We need the lever that turns the pull of a link into the lift of a sewing machine's presser foot.

Datum is its pivot, a stud in the head's side wall with a 5.97 mm shoulder, 6.5 mm long. The link pulls backward at a pin 22 mm straight above the pivot. That pin is a stud with an M4 × 0.5 thread, and its shoulder must seat 12.5 mm from the wall. In front, the lever raises a loose block at a point 28 mm from the pivot. The block's flat underside rests 5 mm above pivot level and reaches back to 12 mm from the pivot. It must be touched only at the 28 mm point, and rises 5.5 mm.

If the foot jams while the operator stamps, the block resists with 290 N. Movement is slow, with a drop of oil by hand. 300 a year.

The stud's shoulder leaves room for a 6.35 mm lever with a little side play. The link runs further out, so a 10 mm boss on the upper arm brings its stud's seat to 12.5 mm from the wall. I mill lever and boss in one from C45 and blacken it.

The front arm ends in a round nose of 5 mm radius, level with the pivot, so its top just meets the resting block and slides under it as it rises. A straight arm would be nearly 6 mm high on the way there and would touch the block too early. I therefore dip the arm 3 mm, 15 mm from the pivot.

With 290 N at 28 mm, the section through the 6 mm pivot hole, 13 mm deep, carries 8.1 N·m at about 50 MPa. The slow swing needs no bush, so the hole runs straight on the stud. The inside corner is rounded for the cutter.

The model, in CadQuery:

```python
"""Bell crank, drawn where it stands in the machine: x runs out from the head's side wall, y backward and z up.
The pivot is at y = -96, z = 219, and its stud's shoulder starts at x = -386."""

import math
import cadquery as cq

END = 0.08
THICK = 6.35


def polar(centre, r, angle):
    return centre[0] + r * math.cos(math.radians(angle)), centre[1] + r * math.sin(math.radians(angle))


LIFTER_X = -373.5
BELL, BELL_PIN, BELL_NOSE, BELL_X = (-96, 219), (-96, 241), (-124, 219), -386
ELBOW = (-111, 216)
NOSE_R, ELBOW_R, BELL_R, PIN_R = 5, 4.5, 6.5, 5.2


def tangents(a, ra, b, rb):
    """Directions from the centres to the right and left tangent points of two circles."""
    way = math.degrees(math.atan2(b[1] - a[1], b[0] - a[0]))
    lean = math.degrees(math.acos((ra - rb) / math.dist(a, b)))
    return way - lean, way + lean


def corner(centre, r, a, b):
    """Where the tangents that touch a circle at angles a and b meet."""
    return polar(centre, r / math.cos(math.radians((b - a) / 2)), (a + b) / 2)


right1, left1 = tangents(BELL_NOSE, NOSE_R, ELBOW, ELBOW_R)
right2, left2 = tangents(ELBOW, ELBOW_R, BELL, BELL_R)
right3, left3 = tangents(BELL, BELL_R, BELL_PIN, PIN_R)
inside = [corner(BELL, BELL_R, left2, left3), corner(ELBOW, ELBOW_R, left1, left2)]

back = BELL_X + END
lever = (
    cq.Workplane("YZ", origin=(back, 0, 0))
    .moveTo(*polar(BELL_NOSE, NOSE_R, right1))
    .lineTo(*polar(ELBOW, ELBOW_R, right1))
    .threePointArc(polar(ELBOW, ELBOW_R, (right1 + right2) / 2), polar(ELBOW, ELBOW_R, right2))
    .lineTo(*polar(BELL, BELL_R, right2))
    .threePointArc(polar(BELL, BELL_R, (right2 + right3) / 2), polar(BELL, BELL_R, right3))
    .lineTo(*polar(BELL_PIN, PIN_R, right3))
    .threePointArc(polar(BELL_PIN, PIN_R, (right3 + left3) / 2), polar(BELL_PIN, PIN_R, left3))
    .lineTo(*inside[0])
    .lineTo(*inside[1])
    .lineTo(*polar(BELL_NOSE, NOSE_R, left1))
    .threePointArc(polar(BELL_NOSE, NOSE_R, (right1 + left1) / 2 + 180), polar(BELL_NOSE, NOSE_R, right1))
    .close()
    .extrude(THICK)
)

# inside corners are rounded for the cutter
for y, z in inside:
    lever = lever.edges(cq.selectors.NearestToPointSelector((back + THICK / 2, y, z))).fillet(4.3)

pin = cq.Workplane("YZ", origin=(back + THICK, 0, 0)).center(*BELL_PIN).circle(5).extrude(LIFTER_X - back - THICK)
bell_bore = cq.Workplane("YZ", origin=(back, 0, 0)).center(*BELL).circle(6 / 2).extrude(THICK)
pin_bore = cq.Workplane("YZ", origin=(back, 0, 0)).center(*BELL_PIN).circle(4 / 2).extrude(LIFTER_X - back)

result = lever.union(pin).cut(bell_bore).cut(pin_bore)
```
